On one end of a warehouse shuttle, a mushroom stop button and a charging socket must sit behind the outer face, so that nothing strikes them.

Datum: the centre of a 130 x 60 window (corner radius 6) in the end wall. The wall is a 4 mm steel plate with a 1.5 mm fascia in front. The part closes the window from behind and is fixed to the plate, which is powder coated afterwards.

Both units mount in 22 mm holes, 32 mm either side of the centre. The button stands 15 mm proud of its mounting surface and is 36 across; the socket stands 10 proud. Their bodies reach 34 behind that surface, and the leads need 16 more to turn. A rotating shaft passes 74 mm behind the fascia's face.

Indoor use, 200 a year.

The depth is set from both sides. The button needs more than 15 mm to stay behind the face, and the shaft allows 74 - 34 - 16 = 24. I put the mounting surface 16 mm deep, so the button sits 1 mm behind the face and the socket 6.

It is a shallow tray of 2 mm DC01, laser cut, with four walls bent up and welded by its rim behind the plate. The fascia and plate already give 5.5 mm of depth, so the tray is only 12.5 high.

Inside it measures 134 x 64, which is 2 mm beyond the window on every side. The rim thus lands on solid plate and stays out of sight. The corners are left open, so the four bends do not meet.

Two 22.3 mm holes take the units. The tray is coated together with the frame.

CAD program (CadQuery, mm):

```python
"""Button well."""

import cadquery as cq

PLATE_T = 4
FASCIA_T = 1.5
BUTTON_D = 22
WELL_WINDOW = (130, 60)
WELL_LAP = 2
WELL_DEEP, WELL_T, WELL_HOLES = 16, 2, (32, -32)  # both stay behind the fascia's face


def bent_section(half, height, t, plane):
    """U section of sheet of thickness t, bent at its corners to the inside radius t; half is half its outside width."""
    return (
        cq.Workplane(plane)
        .moveTo(-half, height)
        .lineTo(-half, 2 * t)
        .tangentArcPoint((2 * t, -2 * t))
        .lineTo(half - 2 * t, 0)
        .tangentArcPoint((2 * t, 2 * t))
        .lineTo(half, height)
        .lineTo(half - t, height)
        .lineTo(half - t, 2 * t)
        .tangentArcPoint((-t, -t))
        .lineTo(-half + 2 * t, t)
        .tangentArcPoint((-t, t))
        .lineTo(-half + t, height)
        .close()
    )


def folded_tray(halves, height, t):
    """A floor at z = 0 and four walls with open corners; halves are half its outside sizes."""
    half_x, half_y = halves
    ends = bent_section(half_x, height, t, "XZ").extrude(half_y - 3 * t, both=True)
    sides = bent_section(half_y, height, t, "YZ").extrude(half_x - 3 * t, both=True)
    return ends.union(sides)


def make_button_well():
    """Its rim is welded behind the rear plate's window. The origin lies on the window's axis at the back of the floor, 18 behind the fascia's face; z points out through the window."""
    tray = folded_tray([size / 2 + WELL_LAP + WELL_T for size in WELL_WINDOW], WELL_DEEP + WELL_T - FASCIA_T - PLATE_T, WELL_T)
    holes = (
        cq.Workplane("XY")
        .pushPoints([(x, 0) for x in WELL_HOLES])
        .circle((BUTTON_D + 0.3) / 2)
        .extrude(WELL_T)
    )
    return tray.cut(holes)


result = make_button_well()
```
